Two of these posts hold the plates at the nose of a crash-prone quadcopter 24 mm apart, so 400 are needed a year. An M2 screw enters each end, square to the plates, and reaches 4 mm in. A hard plastic camera housing slides down over the post from above: its bore is 3.8 mm wide over the full 24 mm, with small crush pips near both ends whose tips lie on a 3.42 mm circle. They must grip lightly without being torn off. The worst load is a 50 N knock on the housing, which may all reach one post sideways at mid-height.

The housing's bore sets the diameter. A 3.5 mm post presses each crush pip by 0.04 mm and leaves 0.15 mm all round elsewhere. The ends are chamfered by 0.2 mm, which starts the pips without shaving them.

At that size, a sideways knock at mid-height gives 50 x 24 / 4 = 300 N mm, taking the ends as free to turn. The solid section has a modulus of 4.2 mm³, so the stress is 71 MPa, low for 7075-T6.

Each end is bored 1.6 mm for 8 mm and threaded M2 for 6.5 mm. The screws use 4 mm, ten turns, and cannot run out of thread. The middle 8 mm stays solid, which is where the bending peaks. The wall round the thread is 0.75 mm. It is a simple turned part from round bar, with two sizes to watch. The length sets the gap between the plates. The diameter sets the grip, which is gone at 3.42 mm, so the finished post is held to 3.47 to 3.50 mm; that keeps at least 0.025 mm of press on each pip.

The model, in FreeCAD:

```python
"""Nose post."""

import math

import FreeCAD as App
import Part
from FreeCAD import Vector

PLATE_T = 2
BOTTOM_Z, TOP_Z = 2, 30
ARM_Z = BOTTOM_Z + PLATE_T
BRACE_Z = TOP_Z - PLATE_T
M2 = 2
ROUND_POST_D, HEX_POST_AF, POST_CHAMFER = 3.5, 5, 0.2
POST_THREAD, POST_BORE, POST_BORE_DEPTH = 6.5, 1.6, 8
NOSE_POST_L = BRACE_Z - ARM_Z
length = NOSE_POST_L
hexagon = False

flat = (HEX_POST_AF if hexagon else ROUND_POST_D) / 2
if hexagon:
    corner = flat / math.cos(math.radians(30))
    angles = [math.radians(60 * i) for i in range(6)]
    points = [Vector(corner * math.cos(a), corner * math.sin(a), 0) for a in angles]
    part = Part.Face(Part.makePolygon(points + points[:1])).extrude(Vector(0, 0, length))
else:
    part = Part.makeCylinder(flat, length)

land, rise = flat - POST_CHAMFER, 1
profile = Part.makePolygon([
    Vector(0, 0, 0),
    Vector(land, 0, 0),
    Vector(land + rise, 0, rise),
    Vector(land + rise, 0, length - rise),
    Vector(land, 0, length),
    Vector(0, 0, length),
    Vector(0, 0, 0),
])
part = part.common(Part.Face(profile).revolve(Vector(0, 0, 0), Vector(0, 0, 1), 360))

for z, direction in ((length, Vector(0, 0, -1)), (0, Vector(0, 0, 1))):
    base = Vector(0, 0, z)
    part = part.cut(Part.makeCylinder(POST_BORE / 2, POST_BORE_DEPTH, base, direction))
    part = part.cut(Part.makeCylinder(M2 / 2, POST_THREAD, base, direction))

result = part
Part.show(result)
```
